In a drone's three-axis camera mount, this link carries the roll motor from the pan motor. It turns endlessly about the vertical.

Origin: the centre of the camera ball, z up, y to the rear.
- Pan motor: its output faces down at z = 64 on the vertical axis. It is 42 across, with three M2.5 threads on a 14 mm radius.
- Roll motor: its case faces rearward at y = 61, on the y axis. It is 35 across, with three M2.5 threads on a 12 mm radius.
- A bundle of thin wires, about 3.5 mm together, runs from the pan motor's centre to the roll motor's centre, and shouldn't show.

Ball and yoke sweep a radius of 42 about the y axis. An instrument box stands 78 from the pan axis. The load is a few newtons. Outdoors, 80 a year.

The link has to turn a corner with its wires inside. A curved duct can't be drilled, and 80 a year don't pay for a mould with a curved core, so I print it in PA12 powder.

It is an L, 11 thick and 22 wide, bent at a 30 mm radius. A 4.6 mm duct runs along its middle and leaves about 3 mm of nylon either side. It opens into a wide mouth behind each motor's hollow centre, so the wires can be fished through.

Round pads of 42 and 35 mm match the two motor faces. Each screw clamps 4.5 mm of nylon, and its head lies in a 5.2 mm counterbore, so nothing stands out at the back.

The rear face is at y = 72. With the roll pad's width the link sweeps a radius of 74, which leaves 4 mm to the instrument box. Its underside at z = 53 clears the rolling yoke by 11 mm.

CAD program (CadQuery, mm):

```python
"""Pan arm."""

import cadquery as cq

CLEAR = {2.5: 2.9, 3: 3.4, 4: 4.5}  # clearance holes
PAN_MOTOR, ROLL_MOTOR = (42, 20, 14), (35, 15, 12)  # diameter, height, screw circle radius
PAN_Z, ROLL_Y, PAN_ARM_T, PAN_ARM_W, PAN_ARM_BEND = 64, 61, 11, 22, 30
DUCT_D = 4.6
MOTOR_BORE = 7
GIMBAL_GRIP = 4.5

top, back, half = PAN_Z - PAN_ARM_T / 2, ROLL_Y + PAN_ARM_T / 2, PAN_ARM_T / 2
bend_y, bend_z = back - PAN_ARM_BEND, top - PAN_ARM_BEND


def duct():
    """A cable way along the middle of the arm, with a mouth at each end."""
    path = (
        cq.Workplane("YZ")
        .moveTo(0, top)
        .lineTo(bend_y, top)
        .tangentArcPoint((back, bend_z), relative=False)
        .lineTo(back, 0)
    )
    way = cq.Workplane("XZ", origin=(0, 0, top)).circle(DUCT_D / 2).sweep(path)
    mouth_r, mouth_depth = MOTOR_BORE / 2 + 2, half + DUCT_D / 2 + 0.3
    pan_mouth = cq.Workplane("XY", origin=(0, 0, PAN_Z)).circle(mouth_r).extrude(-mouth_depth)
    roll_mouth = cq.Workplane("ZX", origin=(0, ROLL_Y, 0)).circle(mouth_r).extrude(mouth_depth)
    return way.union(pan_mouth).union(roll_mouth)


arm = (
    cq.Workplane("YZ")
    .moveTo(0, top + half)
    .lineTo(bend_y, top + half)
    .tangentArcPoint((back + half, bend_z), relative=False)
    .lineTo(back + half, 0)
    .lineTo(back - half, 0)
    .lineTo(back - half, bend_z)
    .tangentArcPoint((bend_y, top - half), relative=False)
    .lineTo(0, top - half)
    .close()
    .extrude(PAN_ARM_W / 2, both=True)
    .faces("<X or >X")
    .edges("not (<Y or <Z)")
    .fillet(3)
)

pan_seat = cq.Workplane("XY", origin=(0, 0, top - half)).circle(PAN_MOTOR[0] / 2).extrude(PAN_ARM_T)
roll_seat = cq.Workplane("ZX", origin=(0, back - half, 0)).circle(ROLL_MOTOR[0] / 2).extrude(PAN_ARM_T)
arm = arm.union(pan_seat).union(roll_seat).cut(duct())

# screws into the pan motor's output, from below, and into the roll motor's case, from behind
result = (
    arm
    .copyWorkplane(cq.Workplane("YX", origin=(0, 0, top - half)))
    .polarArray(PAN_MOTOR[2], 180, 360, 3)
    .cboreHole(CLEAR[2.5], 2 * 2.6, PAN_ARM_T - GIMBAL_GRIP, PAN_ARM_T)
    .copyWorkplane(cq.Workplane("ZX", origin=(0, back + half, 0)))
    .polarArray(ROLL_MOTOR[2], 180, 360, 3)
    .cboreHole(CLEAR[2.5], 2 * 2.6, PAN_ARM_T - GIMBAL_GRIP, PAN_ARM_T)
)
```
